- Closes the rear of a 20 mm air cylinder and carries the piston's rear stop.
- Datum: the cylinder's rear face, depths forward. A 21 mm recess runs in to 8.1, then narrows on a 20° cone to the bore.
- A 21 x 1 retaining ring holds the cap from behind; its inner face is at 4.0. The first 3 mm belong to the customer's centring spigot.
- Seal: an 18 x 1.5 O-ring in the recess.
- The stop is a urethane ring with a 14.1 mm stem and a 14.8 mm barb, 0.9 mm high, at its base. The base sits at 6.3.
- An air orifice opens into the bore from 9.25 onward and must stay clear.
- 0.7 MPa on the full 21 mm: 242 N. On the return stroke this air is off, and the piston lands on the stop and rests there with 141 N.
- 12,000 a year.

Air pushes the cap against its ring, so it needs no screws, only a close fit and a seal. It is turned from 6061-T6 and hard anodised.

The outside is 20.92 mm and the length 4.8 mm, ending at 8.8, short of the orifice. The last 0.8 mm is tapered at the cone's own 20°. If the cap is pushed in with no air on, it stops on the cone after 0.25 mm.

The O-ring groove is 18.6 mm in diameter and 2 mm wide. That leaves 1.2 mm for a 1.5 mm cord, a 20% squeeze.

The stop sits in a 14 mm pocket 2.5 mm deep, with a 15 mm undercut at the floor for its barb, so it snaps in without glue. Below it 2.3 mm of metal remains. As a plate held at its rim that sees 1.24 x 0.7 x 10.5²/2.3² = 18 MPa from the air.

The model, in FreeCAD:

```python
"""Cap. Z runs forward from the cap's own rear face, which lies 4.0 in from the cylinder's rear face."""

import math
import FreeCAD as App
import Part
from FreeCAD import Vector

LEAD_IN = 0.3
RECESS_D = 21
CAP_L = 4.8
CAP_PLAY = 0.08
CAP_EDGE = 0.15
CONE_ANGLE = 20
CONE_SLOPE = math.tan(math.radians(CONE_ANGLE))
CAP_NOSE_L = 0.8  # the cap's nose has the same angle; pushed 0.25 further in, it stops on that cone
GASKET_GROOVE_D, GASKET_GROOVE_W = 18.6, 2
BUMPER_D = 14
BUMPER_SINK = 2.5
BARB_GROOVE_D = 15
BARB_GROOVE_W = 1.1


def turned(outline):
    """A solid of revolution about Z through points (radius, z)."""
    points = [Vector(r, 0, z) for r, z in outline]
    face = Part.Face(Part.makePolygon(points + points[:1]))
    return face.revolve(Vector(0, 0, 0), Vector(0, 0, 1), 360)


def plain_hole(d, depth, lead_in=LEAD_IN):
    """The room of a flat-bottomed hole with a lead-in, going down from z = 0."""
    return turned([(0, 0), (d / 2 + lead_in, 0), (d / 2, -lead_in), (d / 2, -depth), (0, -depth)])


rim = (RECESS_D - CAP_PLAY) / 2
cap = turned([(0, 0), (rim - CAP_EDGE, 0), (rim, CAP_EDGE), (rim, CAP_L - CAP_NOSE_L), (rim - CAP_NOSE_L * CONE_SLOPE, CAP_L), (0, CAP_L)])

groove_base = Vector(0, 0, (CAP_L - GASKET_GROOVE_W) / 2)
gasket_groove = Part.makeCylinder(RECESS_D / 2, GASKET_GROOVE_W, groove_base)
gasket_groove = gasket_groove.cut(Part.makeCylinder(GASKET_GROOVE_D / 2, GASKET_GROOVE_W, groove_base))
cap = cap.cut(gasket_groove)

cap = cap.cut(plain_hole(BUMPER_D, BUMPER_SINK).translated(Vector(0, 0, CAP_L)))
cap = cap.cut(Part.makeCylinder(BARB_GROOVE_D / 2, BARB_GROOVE_W, Vector(0, 0, CAP_L - BUMPER_SINK)))

result = cap.removeSplitter()
Part.show(result)
```
